Job: the body of a floor vacuum's brush roller, which carries bristle tufts and sweeps dirt toward the middle of its length. Datum: the point of the roller's axis midway between the vacuum's two sides, z along that axis.

- Drive end: a hexagon dog, 8.6 across flats, from z −67.7 to −62.7, with a round shoulder behind it.
- Other end: a press-in bearing plug with a hexagon 8.9 across flats and 6 long, whose flange seats at z 70.
- Tufts: bought nylon bundles, 2.5 across, punched in with a wire anchor that bites into the hole. They need 3.75 mm of depth, and their tips run at radius 19.7.
- The housing's inside radius is 20.5.
- Torque 0.035 N·m running, 0.15 when jammed; 1,200 rpm, clockwise as seen from the plug's end.
- Hair, grit and damp dust; owners lift it out to clean.
- Volume: 200,000 a year.

The tufts decide the process. To sweep inwards they stand in two V-shaped rows, turned by 8° from tuft to tuft along each arm of the V, so the holes point in many directions. A mould would need a slide for nearly every direction. A length of thick-walled ABS extrusion, sawn off and drilled on an indexing head, needs none.

The hexagon bore, 8.8 across flats, comes with the extrusion and serves both ends: the dog slides in with 0.2 mm of play, and the plug presses in.

The outside is 19.5 mm across. That leaves 4.7 mm of wall at the hexagon's corners, so a 3.75 mm hole still has about 0.9 mm under it there, provided that the drill is ground flat. An ordinary 118° point would reach 0.75 mm deeper and leave only about 0.2 mm. The bristles stand out 10 mm, long enough to flex.

There are 36 holes, 18 in each row at 7.3 mm pitch. The core runs from z −67.5 to 70, which leaves 0.2 mm at the dog's shoulder.

The part in build123d (millimetres):

```python
"""Roller core."""

import math
from build123d import *

DRAFT = 1
CORE_R = 9.75
CORE_FROM = -67.5
CORE_TO = 70
TUFT_D = 2.5
TUFTS, TUFT_PITCH, TUFT_TWIST, TUFT_FROM = 18, 7.3, 8, -61.5  # a V in each of two rows
TUFT_ROWS, TUFT_DEEP = (-25, 155), 3.75
CORE_BORE = 8.8


def polar(r, angle, centre=(0, 0)):
    return centre[0] + r * math.cos(math.radians(angle)), centre[1] + r * math.sin(math.radians(angle))


def outline(*points):
    """A polygon; a third number rounds that corner."""
    if sum(a[0] * b[1] - a[1] * b[0] for a, b in zip(points, points[1:] + points[:1])) < 0:
        points = points[::-1]
    with BuildSketch() as shape:
        Polygon(*[p[:2] for p in points], align=None)
        for x, y, r in (p for p in points if len(p) > 2 and p[2]):
            fillet(shape.vertices().sort_by_distance((x, y, 0))[0], r)
    return shape.sketch


def discs(d, *centres):
    with BuildSketch() as shape:
        with Locations(*(centres or [(0, 0)])):
            Circle(d / 2)
    return shape.sketch


def drafted(sketch, start, end, angle=DRAFT, plane=Plane.XY):
    """The sketch drawn from one level of a plane to another, narrowing by the draft on its way."""
    way, solids = math.copysign(1, end - start), []
    for face in sketch.faces():
        solid = Solid.extrude(Pos(0, 0, start) * face, (0, 0, end - start))
        if angle:
            walls = [f for f in solid.faces() if abs(f.normal_at().Z) < 0.01]
            solid = solid.draft(walls, Plane((0, 0, start), z_dir=(0, 0, way)), angle)
        solids.append(plane.location * solid)
    return Part(solids)


def grow(sketch, start, end, angle=DRAFT, plane=Plane.XY, within=None):
    solid = drafted(sketch, start, end, angle, plane)
    add((solid & within if within else solid).solids())


def sink(sketch, start, end, angle=DRAFT, plane=Plane.XY):
    add(drafted(sketch, start, end, angle, plane), mode=Mode.SUBTRACT)


def hexagon(flats):
    return outline(*[polar(flats / math.sqrt(3), 60 * k) for k in range(6)])


def tuft_places():
    """Height and angle of each tuft: two rows, each a V whose ends lead, so that it sweeps the dirt to the middle."""
    return [(TUFT_FROM + k * TUFT_PITCH, row - TUFT_TWIST * abs(k - (TUFTS - 1) / 2)) for row in TUFT_ROWS for k in range(TUFTS)]


with BuildPart() as core:
    grow(discs(2 * CORE_R) - hexagon(CORE_BORE), CORE_FROM, CORE_TO, 0)
    with Locations(*[Pos(0, 0, z) * Rot(0, 0, angle) for z, angle in tuft_places()]):
        sink(discs(TUFT_D), CORE_R - TUFT_DEEP, CORE_R + 2, 0, Plane.YZ)

result = core.part
```
